Under a vehicle's lifting deck, a cylinder pushes up and a guide post takes side force. This part passes both into a deck beam.

The beam is a steel box 200 wide and 80 deep, with 10 mm walls and 20 mm outside corner radii. Measure along it from the cylinder's axis, on the beam's centreline.

- At 0: the cylinder's saddle, 90 in diameter, pushes with up to 80 kN, at which the pump's relief valve opens. An M16 screw through the beam's lower wall holds it.
- At 220: the post's flange, 140 in diameter and 16 thick, has a spigot 83.92 in diameter and 24 high, and six 13.5 mm holes on a 112 circle. Its screws enter from below.
- The post brings 8.2 kN of side force and a 2.0 kN m moment.
- The flange must be replaceable without touching the beam.
- 120 needed yearly.

One plate under the beam takes both fittings and fixes their 220 mm spacing before any welding. It is S355, 380 × 150 × 25. The 150 width stays on the 160 mm flat between the beam's rounded corners, which leaves a ledge for the weld.

The 84 mm bore centres the post's spigot, and 25 mm of thickness houses its 24 mm height. The moment puts about 2 × 2.0 kN m / (6 × 56 mm) = 12 kN on the most loaded of the six M12 screws. A 35 mm screw through the 16 mm flange has 19 mm of thread in the pad. At the other end a plain 17.5 mm hole passes the cylinder's M16 screw, and the saddle presses on the pad with about 13 MPa.

The plate is plasma-cut, then bored, drilled and tapped while it is still loose and easy to clamp.

The model, in build123d:

```python
"""Lift pad, drawn upside down: z = 0 lies against the beam, and the fittings sit on z = 25.

The origin is midway between the cylinder's axis, at x = 110, and the post's, at x = -110.
"""

import math
from build123d import *

CYLINDER_X = 700
GUIDE_X = 480
LIFT_PAD = (380, 150, 25)
POST_CIRCLE = 112
POST_BOSS = (84, 49)
CLEAR = {3: 3.4, 4: 4.5, 5: 5.5, 6: 6.6, 8: 9, 10: 11, 12: 13.5, 16: 17.5, 20: 22}
ON_BASE = (Align.CENTER, Align.CENTER, Align.MIN)
FLIP = Rot(180, 0, 0)


def polar(radius, angle):
    return radius * math.cos(math.radians(angle)), radius * math.sin(math.radians(angle))


def circle_of(count, diameter, start=0.0):
    return [polar(diameter / 2, start + 360 * k / count) for k in range(count)]


def pair(dx, dy=0.0, x=0.0, y=0.0):
    return [(x - dx / 2, y - dy / 2), (x + dx / 2, y + dy / 2)]


def at(points, z=0.0, frame=Location(), down=False):
    """Places at points of the plane z of a frame, looking up its z, or down."""
    return [frame * Pos(x, y, z) * (FLIP if down else Location()) for x, y in points]


PAD_GUIDE, PAD_ROD = pair(CYLINDER_X - GUIDE_X)
POST_HOLES = circle_of(6, POST_CIRCLE, 30)


def holes(places, diameter, depth=None):
    with Locations(*places):
        Hole(diameter / 2, depth)


def rims(part, radius, *heights):
    """The round edges of a radius at some heights."""
    return [e for e in part.edges().filter_by(GeomType.CIRCLE) if abs(e.radius - radius) < 1e-3 and any(abs(e.arc_center.Z - z) < 1e-3 for z in heights)]


with BuildPart() as pad:
    Box(*LIFT_PAD, align=ON_BASE)
    holes([PAD_GUIDE], POST_BOSS[0])
    chamfer(rims(pad, POST_BOSS[0] / 2, LIFT_PAD[2]), 1)
    holes(at(POST_HOLES, 0, Pos(*PAD_GUIDE)), 12)
    holes([PAD_ROD], CLEAR[16])

result = pad.part
```
